The floor of a rover's sheet-metal body is screwed on from below. At nose and tail the 1 mm wall is too thin for a thread, so something inside it must take the screws.

- The wall is flat and 153 mm wide inside. Its lower edge is the height datum.
- Two M3 screws come up 128 mm apart, centred, 5 mm in from the wall's inner face. They reach 5 mm above the datum.
- A 3 mm dowel on the floor comes up on the same line, 40 mm off the middle, toward the body's left side at both ends.
- Launch puts up to 130 N on one screw.
- One piece should serve at both ends.
- Six are needed each year.

A plain bar does this: 6061, milled to 8 by 9 mm from 10 mm square stock and sawn to 146 mm so that it clears the corners by 3.5 mm at each end. The screw line is 5 mm from the wall, so 8 mm of thickness leaves 1.5 mm beside the thread on the inner side.

All holes go right through. Rolled half a turn about its length, the same bar then fits the opposite wall with its dowel hole still on the left.

Five millimetres of engaged M3 thread has about 24 mm² in shear, so 130 N is some 5 MPa. I bond the bar to the wall, where two loaded screws put only 260 / (146 × 9) = 0.2 MPa of shear on the glue, and under 1 MPa of peel. It cures while the bar is screwed to the floor, so the holes line up without a fixture. The dowel hole is 3.2 mm, for easy closing.

The model, in CadQuery:

```python
"""End bar. Bonded inside nose and tail while it is screwed to the floor, whose screws and dowel it takes."""

import cadquery as cq

SKIN = 1  # thickness of the wall
SEAM_INSET = 6
END_SCREWS_X = (-64, 64)
KEY_X = 40
KEY_HOLE = 3.2
LUG_T = 8
LUG_H = 9
END_BAR_L = 146

bar = (
    cq.Workplane("XY")
    .box(END_BAR_L, LUG_T, LUG_H, centered=(True, False, False))
    .faces(">Z")
    .workplane(origin=(0, 0, LUG_H))
    .pushPoints([(x, SEAM_INSET - SKIN) for x in END_SCREWS_X])
    .hole(3)
    .faces(">Z")
    .workplane(origin=(0, 0, LUG_H))
    .pushPoints([(KEY_X, SEAM_INSET - SKIN)])
    .hole(KEY_HOLE)
)

result = bar
```
